The rudder of a light drone is hollow and closed from two sides; this is its left side. Positions are measured aft of the hinge axis and up along it from the rudder's foot.
- The whole rudder needs at least 0.025 m² of side area, and the fin beside it ends 388 mm up.
- Three pin hinges enter from the front at 84, 250 and 362 mm up. Their shanks lie on the joint between the two sides, half in each, and need a 7 mm mouth.
- It swings 30° each way, 3.6 mm behind the fin's post.
- Inside, an upright web stands 7 to 11 mm aft of the axis, from 24 to 376 mm up.
- A control horn sits on this side, with 2.2 mm screws 22 mm aft, at 48 and 58.5 mm up, into a 28 x 15 x 6 mm plywood block glued inside. Its rod pulls 17 mm above the face, with up to 115 N when the servo stalls.
- A 5 mm steering bar passes through at 11.5 mm aft, 21.5 mm up.
- Air load about 25 N. Outdoors, in sun and rain.
- 150 a year.

The air load is small and the web carries the hinges, so the side has to hold its shape, stay light at the tail and pass the horn's pull on to the web. I form it from ABS sheet with a 1 mm wall, in a hollow tool that gives a clean outer face. Bare ABS turns brittle in the sun, so the outside is painted.

The face is flat and tapers at 6° to a half thickness of 1 mm at the trailing edge, which leaves 9 to 11 mm at the hinge line. A flat face needs no curved web behind it. All the edges lean inward from the open side, the foot by about 3°, the trailing edge by about 6° and the top by about 11°, and by 45° from 4 mm out, so the shell leaves the tool. The front edge leans back 20°, which also gives the rudder room to swing beside the post.

The outline gives 0.028 m². The three hinge mouths and the drain are drilled before trimming, while there is sheet all round the drill. After trimming, the 5.2 mm hole for the bar and two 2.5 mm screw holes are drilled.

The stalled servo tips the horn with 115 N x 17 mm, or 2 N m. With the block glued to this side alone, even spread round its 86 mm edge, that bends the 1 mm wall to about 140 MPa, and ABS yields near 40. So I ask the block's designer for a plywood packing piece behind it, 28 x 15 mm and tapering from 9.5 mm in front to 6.4 mm at the back, glued to the block and to the right side. The two sides then take the pull along their sheet, about 250 N in this one and 130 N back in the other, which is 9 MPa over the block's 28 mm. The packing's lower rear corner is cut off by 5 mm, so that water can run past it along the foot. The rudder mustn't fly without this piece.

The foot leans less than the top because of the steering bar. At 11° the bar's hole would leave only 0.5 mm of face beside the foot's edge, and cut into the foot's wall; at 3° it leaves 2 mm. The right side needs the same lean.

Rain can run in at the hinge mouths, and without a way out its weight would lie behind the hinge. It leaves by a 3 mm drain in the foot, 6 mm up the edge from the front corner. The drain lies on the joint, so the right side needs the other half of it.

CAD program (build123d, mm):

```python
"""Left rudder shell: x aft of the hinge axis, y up along it from the foot, z to the left.

RUDDER_FOOT, RUDDER_HEEL and RUDDER_TIP are given in the aircraft's own frame, as x aft and z up."""

import math
from build123d import *

RIM = 0.09  # from a skin's rim to its parting plane
TRIM = 4  # a skin is formed this far past its rim
RUDDER_FOOT, RUDDER_RAKE = (1762, -31), 15.7
RUDDER_HEEL, RUDDER_TIP = (1875, 46), (1941, 343)
RUDDER_WEDGE, RUDDER_NOSE = 6, 20
SURFACE_WALL = 1
RUDDER_HINGES = (84, 250, 362)
HINGE_MOUTH = 7
SCREW_HOLE = 2.5
HORN_X = 22
HORN_SCREWS = (10, 20.5)
RUDDER_HORN_Y = 38
STEERING_BAR = (5, 28, 3)
STEERING_BAR_AT = (11.5, 21.5)
FOOT_DRAIN = (3, 6)  # diameter, and how far up the foot's edge from its front corner


def sin(angle):
    return math.sin(math.radians(angle))


def cos(angle):
    return math.cos(math.radians(angle))


def tan(angle):
    return math.tan(math.radians(angle))


def frame(at, z=(0, 0, 1), x=None):
    """A place with its z along z, and its x as near to x as may be."""
    z = Vector(z).normalized()
    x = Vector(x) if x else Vector(1, 0, 0) if abs(z.X) < 0.9 else Vector(0, 1, 0)
    return Plane(Vector(at), x - z * x.dot(z), z).location


def spot(place, *point):
    return (place * Pos(*(point or (0, 0, 0)))).position


def way(place, *direction):
    return spot(place, *direction) - place.position


def block(x0, x1, y0, y1, z0, z1):
    return Solid.make_box(x1 - x0, y1 - y0, z1 - z0, Plane((x0, y0, z0)))


def bounded(sides, wall=0):
    """The solid inside flat sides, each a point and its outward direction, all moved in by wall."""
    solid = block(-2500, 2500, -2500, 2500, -2500, 2500)
    for point, outward in sides:
        outward = Vector(outward).normalized()
        solid = solid.split(Plane(Vector(point) - outward * wall, z_dir=outward), Keep.BOTTOM)
    return solid


def bore(place, d, depth, lead=3):
    """What a drill takes away when it comes down the z of a place."""
    return Solid.make_cylinder(d / 2, depth + lead, Plane(place * Pos(0, 0, -depth)))


RUDDER_PLACE = frame((RUDDER_FOOT[0], 0, RUDDER_FOOT[1]), (0, -1, 0), (cos(RUDDER_RAKE), 0, -sin(RUDDER_RAKE)))  # y up the hinge, z to the left


def in_rudder(point):
    return spot(RUDDER_PLACE.inverse(), point[0], 0, point[1])


def rudder_sides():
    """The flat sides of the rudder's left half. The foot leans in least, to leave some face beside the steering bar."""
    heel, tip, foot = in_rudder(RUDDER_HEEL), in_rudder(RUDDER_TIP), Vector(0, 0)
    aft, under = (Vector((b - a).Y, -(b - a).X).normalized() for a, b in ((heel, tip), (foot, heel)))
    up, z = way(RUDDER_PLACE.inverse(), 0, 0, 1), Vector(0, 0, 1)
    return [(heel + z, aft * tan(RUDDER_WEDGE) + z), (foot, (-cos(RUDDER_NOSE), 0, sin(RUDDER_NOSE))), (heel, aft + z * 0.1), (foot, under + z * 0.05), (tip, up + z * 0.2), (tip + z * 3, up + z)]


UP = Vector(0, 0, 1)
AFT = Vector(1, 0, 0)


def rudder_face(x, y):
    point, outward = rudder_sides()[0]
    return point.Z - (outward.X * (x - point.X) + outward.Y * (y - point.Y)) / outward.Z


RUDDER_HORN = frame((HORN_X, RUDDER_HORN_Y, rudder_face(HORN_X, RUDDER_HORN_Y)), rudder_sides()[0][1])


def rudder_holes(on_left):
    holes = [(frame((0, y, 0), -AFT), HINGE_MOUTH, 4) for y in RUDDER_HINGES] + [(Pos(*STEERING_BAR_AT, rudder_face(*STEERING_BAR_AT)), STEERING_BAR[0] + 0.2, 3)]
    along = in_rudder(RUDDER_HEEL).normalized()  # up the foot's edge
    holes.append((frame(along * FOOT_DRAIN[1], (along.Y, -along.X, 0)), FOOT_DRAIN[0], 2))  # half in each side
    return holes + [(RUDDER_HORN * Pos(0, y, 0), SCREW_HOLE, 2) for y in HORN_SCREWS] * on_left


def rudder_body(wall=0):
    return bounded(rudder_sides() + [((0, 0, -TRIM - 2 * wall), -UP)], wall)


on_left = True

with BuildPart() as shell:
    add(rudder_body())
    add(rudder_body(SURFACE_WALL), mode=Mode.SUBTRACT)
    split(bisect_by=Plane.XY.offset(RIM))
    add([bore(*hole) for hole in rudder_holes(on_left)], mode=Mode.SUBTRACT)
    if not on_left:
        mirror(about=Plane.XY, mode=Mode.REPLACE)

result = shell.part
```
